The central load of a lifting beam hangs from this piece: 44.5 kN, straight down, through a 7/8 in bow shackle.

Take the shackle pin's axis as datum. It runs along the beam, so that the shackle swings across it.
- Shackle: pin 25.4 mm, 36.6 mm between the eyes, eyes 53 mm in diameter.
- Beam: two S355 side plates, 9.53 mm thick, with inner faces 57.15 mm apart, symmetrical about the datum. Their lower edges are 61 mm above it. They can be notched from below to suit this piece, up to 108 mm above the datum.
- A cross web between the plates has its underside 109.5 mm above the datum.

Keep the stress under a third of yield. The beam works outdoors and is painted after joining. We build 400 a year.

One flat plate set across the beam, through notches in both side plates, takes the load straight from pin to beam. It is laser cut from S355 and powder coated with the frame.

Thickness is 19.05 mm, which fits the 36.6 mm jaw and gives a pin bearing of 44.5 kN / (25.4 × 19.05) = 92 MPa, under the 115 allowed for S355 of this thickness. The shackle can shift about 9 mm each way.

The 27 mm hole gives the pin 1.6 mm of play before paint. It is wider than the plate is thick, which suits the laser.

At 108 mm wide, the lug stands out 16 mm beyond each side plate, so fillets can run along both faces. The net section beside the hole sees 29 MPa.

It reaches 108 mm above the pin and so overlaps each side plate by 47 mm. Four 8 mm fillets of that length carry the load at about 42 MPa. The bottom is a 54 mm radius about the hole.

CAD program (CadQuery, mm):

```python
"""Lug. Origin: on the shackle pin's axis, at one face of the plate; +Y is up and Z runs along the pin.

LUG_TOP_Z and LUG_HOLE_Z are heights from the middle of the beam's depth, 146 mm above the pin's axis.
"""

import cadquery as cq

LUG_T, LUG_W, LUG_CORNER_R = 19.05, 108, 6.35
LUG_TOP_Z, LUG_HOLE_Z = -38, -146
LUG_HOLE_D = 27  # for the 1 in pin of a 7/8 in shackle

lug = (
    cq.Workplane("XY")
    .moveTo(-LUG_W / 2, 0)
    .threePointArc((0, -LUG_W / 2), (LUG_W / 2, 0))
    .lineTo(LUG_W / 2, LUG_TOP_Z - LUG_HOLE_Z)
    .lineTo(-LUG_W / 2, LUG_TOP_Z - LUG_HOLE_Z)
    .close()
    .moveTo(0, 0)
    .circle(LUG_HOLE_D / 2)
    .extrude(LUG_T)
    .edges("|Z and >Y")
    .fillet(LUG_CORNER_R)
)

result = lug
```
